Where the lead leaves a model car's servo, something must keep grit out and stop a tug from reaching the solder joints.

- Lead: flat ribbon of three cores, each 1.35 mm across, at 1.36 mm pitch.
- Opening: 6.2 mm wide and 4.0 mm high, in an end wall up to 1.3 mm thick. It is a notch, open at the housing's seam; the cover closes it in assembly.
- Room: 1.5 mm inside the wall, 6 mm outside, 10 mm wide.
- The lead bends sharply just outside.
- Grease inside, dust outside.
- No separate clamp or tie. The ribbon is threaded through before soldering.

Closing the cover can do the clamping, if the piece is soft and slightly too big. NBR rubber suits that and stands up to grease.

The neck is 6.5 × 4.3 mm for a 6.2 × 4.0 mm opening, and 1.3 mm long to span the wall. The ribbon's slot is 1.15 mm high for 1.35 mm cores. Together these squeeze the 1.58 mm of rubber above and below the ribbon by 0.25 mm, about a sixth, so it grips the lead and fills the gap.

A flange on each side, 7.4 × 5.2 mm and 1 mm thick, stops the grommet from being pulled out or pushed in, and covers the edges of the notch. Outside, a tapered boot adds 3.15 mm, so the ribbon bends over rubber rather than over the wall's edge. It ends 4.15 mm from the wall.

CAD program (CadQuery, mm):

```python
"""Grommet. Unsqueezed, along Z from its inner face: flange, neck, flange and boot, round a slot for the ribbon."""

import cadquery as cq

BASE_L = 40.7
WALL = 1.2
CORE_D, CORE_PITCH = 1.35, 1.36
NECK_W, NECK_H, FLANGE, BOOT_END = 6.2, 4.0, 1.0, 24.5
NECK_SQUEEZE, CORE_SQUEEZE = 0.3, 0.2  # the closed case squeezes the grommet's wall by a sixth, and so grips the lead


def rounded_rect(width, height, radius):
    return cq.Sketch().rect(width, height).vertices().fillet(radius)


neck_l = WALL + 0.1
flange = rounded_rect(NECK_W + 1.2, NECK_H + 1.2, 0.6)
neck = rounded_rect(NECK_W + NECK_SQUEEZE, NECK_H + NECK_SQUEEZE, 0.3)
boot = rounded_rect(NECK_W + 0.4, NECK_H + 0.2, 1.2)
core_d = CORE_D - CORE_SQUEEZE

grommet = (
    cq.Workplane("XY")
    .placeSketch(flange)
    .extrude(FLANGE)
    .faces(">Z")
    .workplane()
    .placeSketch(neck)
    .extrude(neck_l)
    .faces(">Z")
    .workplane()
    .placeSketch(flange)
    .extrude(FLANGE)
    .faces(">Z")
    .workplane()
    .placeSketch(boot)
    .extrude(BOOT_END - BASE_L / 2 - FLANGE, taper=5)
)
ribbon_slot = cq.Workplane("XY").slot2D(2 * CORE_PITCH + core_d, core_d).extrude(BOOT_END)

result = grommet.cut(ribbon_slot)
```
